A counterbalanced forklift needs at least 200 kg of ballast on each side of its steered drive unit, as far toward the nose as it will go. Design the piece that the two stacks are made of.

Millimetres, x forward from the steering axis, y from the centreline. Each stack stands on a flat deck and may rise 450 above it. Two M20 rods come up through it at x ±75, y 358. The drive unit's plate is lowered past it at y 215, the side plate stands at y 485, and an oil tank begins at x 130. The nose cover limits it at x −230, and cuts the corner from (−230, 400) to (−125, 485). The other side is the mirror image.

Braking reaches 1.8 m/s². The ballast is lifted in by hoist from above. 200 trucks a year.

Ballast needs weight in a small space and little else, so this is S235 plate, flame cut, with its two holes drilled: a flame cuts no clean 22 mm hole through 80 mm. Each slab is 80 mm thick and about 46 kg; five make a stack of 400 mm and 228 kg. One solid block would have to be swung in at that full weight.

The outline fills the room: 320 mm long and 240 wide, with 23 mm left to the drive unit's plate, 7 to the side plate and 15 to the tank. The outer nose corner is cut off by 80 x 78 mm to follow the cover.

Two 22 mm holes, 150 apart, pass the M20 rods, which clamp the stack; braking pushes each slab with only 46 x 1.8 = 83 N. Nothing marks a top or bottom face, so the same slab, turned over, serves the other side.

The model, in FreeCAD:

```python
"""Counterweight slab for the +y side. The steering axis is at x = DRIVE_X, the nose lies toward -x, and z = 0 is the middle of the slab's thickness."""

import FreeCAD as App
import Part
from FreeCAD import Vector

SIDES = (-1, 1)
CLEAR = {3: 3.4, 4: 4.5, 5: 5.5, 6: 6.6, 8: 9, 10: 11, 12: 13.5, 16: 17.5, 20: 22}  # ISO 273 medium
HALF_W, SIDE_T = 505, 20
IN_Y = HALF_W - SIDE_T
DRIVE_X = -1130
DECK_EDGE = ((-1350, 330), (-1335, 400), (-1255, 478), (-1170, IN_Y))
CASTOR_Y = 358
ROD_PITCH = 150
SLAB_T = 80
SLAB_X = -1015
SLAB_Y = 238


def plate(points, thickness, z=0):
    """An extruded polygon; a third number rounds that corner."""
    corners = [Vector(p[0], p[1], z) for p in points]
    face = Part.Face(Part.makePolygon(corners + corners[:1]))
    solid = face.extrude(Vector(0, 0, thickness))
    for x, y, radius in (p for p in points if len(p) > 2):
        middle = Vector(x, y, z + thickness / 2)
        edges = [e for e in solid.Edges if e.CenterOfMass.distanceToPoint(middle) < 0.01]
        solid = solid.makeFillet(radius, edges)
    return solid


def holes(shape, points, diameter):
    box = shape.BoundBox
    return shape.cut([Part.makeCylinder(diameter / 2, box.ZLength + 2, Vector(x, y, box.ZMin - 1)) for x, y in points])


RODS = [(DRIVE_X + k * ROD_PITCH / 2, side * CASTOR_Y) for side in SIDES for k in SIDES]


def make_counterweight_slab():
    (nose, inner), (corner, outer) = DECK_EDGE[1:3]
    piece = plate([(nose, SLAB_Y, 10), (SLAB_X, SLAB_Y, 10), (SLAB_X, outer, 10), (corner, outer, 30), (nose, inner, 30)], SLAB_T, -SLAB_T / 2)
    return holes(piece, RODS[2:], CLEAR[20])


result = make_counterweight_slab()
Part.show(result)
```
